This block carries a gem cutter's stone spindle and tilts with it. Datum: tilt axis along y, arm's centre at y 0, z up the spindle.

- Arm: reaches y 12.7. Its hub shows a male 60 degree cone, 14 across, at y 13.2.
- Axle: 7.98 across, with a flat for an M4 screw at y 21.5; a 22 mm nut seats at y 46.
- Spindle: 9.98 across, at x -10, y 36. Its 14 mm spring presses up at z -30. Lean 0.04 degree at most each way. An M3 thumb screw at z -22 locks it.
- Index carrier: turns on the top face, z 11.5. Its tongue, 6 x 4 (x by y), hangs to z -4 at x -25, y 36, and needs 3 degrees each way about the spindle. An M6 x 0.75 screw from the +y side pushes it against a 4.6 mm spring, 6.5 long.

Load: 8 N at the stone, z -164. Wet. 200 a year.

The spindle turns in this block with 8 N far below it, which puts 8 x 175.5 / 41.5 = 34 N on the lower end of the bore. I use phosphor bronze, so the reamed bore is itself the bearing. It is 10 mm across and runs from z -30 to 11.5. With 0.02 mm of play the lean is 0.028 degree. An 18 mm nose carries the lower part and seats the spring.

The body is 20 mm thick, from y 26 to 46. A 22 mm boss reaches in to y 13.2, where a female cone meets the hub. Axle and spindle bores cross with only 1 mm between them, the thinnest place in the block.

A 6 mm slot gives the tongue 1 mm on each side, enough for 3.2 degrees. One wall of the slot holds 7 mm of M6 thread, the other a blind 5 mm pocket for the spring. The outline is milled with rounded corners.

The part in CadQuery (millimetres):

```python
"""Quill housing."""

from math import acos, atan2, cos, hypot, pi, radians, sin, tan
import cadquery as cq

ARM = 25.4
AXLE_SEAT = 8
CENTRE_VEE = 60
HUB_CONE = (14, 12)
QUILL_X, QUILL_Y, QUILL_D, BODY_T, BODY_Z, NOSE_D, NOSE_Z = -10, 36, 10, 20, (-14, 11.5), 18, -30
BODY_TOP, BODY_LOW = QUILL_Y + BODY_T / 2, ARM / 2 + 0.5
CAP_D = 22
AXLE_SET_Y = 21.5
QUILL_LOCK_Z = -22
CHEAT_X = -15
CHEAT_Z = -1
LUG_D = 16
FORK_W = 6
FORK_X = -9.5
POCKET_D = 5
POCKET_Y = -8.5


def band(plane, *circles):
    """The convex outline round circles (x, y, r), which are given anticlockwise."""
    normals = [atan2(y1 - y0, x1 - x0) - acos((r0 - r1) / hypot(x1 - x0, y1 - y0)) for (x0, y0, r0), (x1, y1, r1) in zip(circles, circles[1:] + circles[:1])]
    outline = plane
    for i, ((x, y, r), a, b) in enumerate(zip(circles, normals[-1:] + normals, normals)):
        sweep = (b - a) % (2 * pi)
        start, middle, end = [(x + r * cos(t), y + r * sin(t)) for t in (a, a + sweep / 2, a + sweep)]
        outline = outline.lineTo(*start) if i else outline.moveTo(*start)
        outline = outline.threePointArc(middle, end)
    return outline.close()


def housing_outline(plane):
    """The quill housing seen along its axle: x across the quill, y along it."""
    rear, front = BODY_Z[1] - 2, BODY_Z[0] + 2
    return band(plane, (0, 0, CAP_D / 2), (QUILL_X + 8, rear, 2), (QUILL_X - 8, rear, 2), (QUILL_X + CHEAT_X, CHEAT_Z, LUG_D / 2), (QUILL_X - 12, front, 2), (QUILL_X + 12, front, 2))


cheater = (QUILL_X + CHEAT_X, QUILL_Y, CHEAT_Z)
top = cq.Workplane("XZ", origin=(0, BODY_TOP, 0))
nose = cq.Workplane("XY", origin=(QUILL_X, QUILL_Y, NOSE_Z))

housing = (
    housing_outline(top)
    .extrude(BODY_T)
    .union(top.circle(CAP_D / 2).extrude(BODY_TOP - BODY_LOW))
    .union(nose.circle(NOSE_D / 2).extrude(BODY_Z[0] - NOSE_Z))
    .cut(nose.circle(QUILL_D / 2).extrude(BODY_Z[1] - NOSE_Z))
)

fork = cq.Workplane("XY").box(LUG_D, FORK_W, 2 * BODY_T).translate((QUILL_X + FORK_X - LUG_D / 2, QUILL_Y, 0))
housing = housing.cut(fork)

# The axle seat, with a bearing cone at its low end
cone_depth = (HUB_CONE[0] - AXLE_SEAT) / 2 / tan(radians(CENTRE_VEE / 2))
axle = (
    cq.Workplane("XY")
    .polyline([
        (0, BODY_LOW),
        (HUB_CONE[0] / 2, BODY_LOW),
        (AXLE_SEAT / 2, BODY_LOW + cone_depth),
        (AXLE_SEAT / 2, BODY_TOP),
        (0, BODY_TOP),
    ])
    .close()
    .revolve(360, (0, 0, 0), (0, 1, 0))
)
housing = housing.cut(axle)

housing = (
    housing
    .cut(cq.Workplane("XZ", origin=cheater).circle(6 / 2).extrude(-BODY_T))
    .cut(cq.Workplane("XZ", origin=cheater).circle(POCKET_D / 2).extrude(-POCKET_Y))
    .cut(cq.Workplane("YZ", origin=(0, AXLE_SET_Y, 0)).circle(4 / 2).extrude(CAP_D))
    .cut(cq.Workplane("YZ", origin=(QUILL_X, QUILL_Y, QUILL_LOCK_Z)).circle(3 / 2).extrude(NOSE_D))
)

result = housing
```
